Maintenance staff padlock this switch at OFF. The part is the fixed half of the lock, on the outside of the enclosure's side wall.

Datum: the handle's axis at the wall's outer face. The wall is 1.5 mm sheet backed by a 3 mm frame plate. Both have two 5.2 mm holes 58 mm below the axis, 22 behind it and 14 in front.

At OFF a level web of the handle lies 27 to 32 mm below the axis, with a 9 mm hole 38 mm out from the wall. The web's corners sweep a radius of 37.2 mm as the handle turns. Farther out, the handle's arm has its inner face 58 mm from the wall. Padlocks have 8 mm shackles.

Somebody may try to force the locked handle with 250 N at 170 mm. The shackle then pulls this part forward with 250 x 170 / 29.5 = 1,440 N.

Indoor use, 1,500 a year.

A locked switch has to resist a forced handle, so the bracket is laid out round that 1,440 N pull. It is an angle of 4 mm S355, laser-cut, bent once and powder coated.

The shelf stands with its top face 39 mm below the axis, 1.8 mm clear of the handle's sweep. A shackle therefore has only 16 mm of handle, gap and shelf to span. The 9 mm hole lines up with the handle's. The shelf goes on 12 mm past it and ends 8 mm short of the arm.

The pull lies in the plane of the shelf, which is 54 mm deep that way: 1,440 x 34 / 1,944 = 25 MPa. It also tips the bracket about its front edge, 45 mm from the rear rivet, which takes 1,440 x 38 / 45 = 1.2 kN. Both 5 mm rivets pass through the frame plate as well, so the thin wall does not carry this alone.

The model, in CadQuery:

```python
"""Lock bracket.

x runs out from the wall, y up and z to the front.
The handle's axis meets the wall's outer face at (213, 24, 88), not at the origin.
"""

import cadquery as cq

WIDTH = 432
SHEET = 1.5
LEVER = 4
BOX_X = WIDTH / 2 - 2 * SHEET
PADLOCK_X = 251
PADLOCK_D = 9
SHAFT = (24, 88)
LOCK_Y, LOCK_Z, LOCK_RIVET = -15, 84, 5
LOCK_RIVETS = [(LOCK_Y - 19, LOCK_Z + z) for z in (-18, 18)]


def holes(plane, origin, d, places, reach=6):
    return (
        cq.Workplane(plane, origin=origin)
        .pushPoints(places)
        .circle(d / 2)
        .extrude(reach, both=True)
    )


bracket = (
    cq.Workplane("XY", origin=(0, 0, LOCK_Z))
    .polyline([
        (BOX_X, LOCK_Y - 32),
        (BOX_X, LOCK_Y),
        (PADLOCK_X + 12, LOCK_Y),
        (PADLOCK_X + 12, LOCK_Y - LEVER),
        (BOX_X + LEVER, LOCK_Y - LEVER),
        (BOX_X + LEVER, LOCK_Y - 32),
    ])
    .close()
    .extrude(27, both=True)
    .edges(cq.selectors.NearestToPointSelector((BOX_X, LOCK_Y, LOCK_Z)))
    .fillet(2 * LEVER)
    .edges(cq.selectors.NearestToPointSelector((BOX_X + LEVER, LOCK_Y - LEVER, LOCK_Z)))
    .fillet(LEVER)
    .edges("|Y")
    .edges(">X")
    .fillet(18)
    .cut(holes("XZ", (0, LOCK_Y, 0), PADLOCK_D, [(PADLOCK_X, SHAFT[1])]))
    .cut(holes("YZ", (BOX_X, 0, 0), LOCK_RIVET + 0.2, LOCK_RIVETS))
)

result = bracket
```
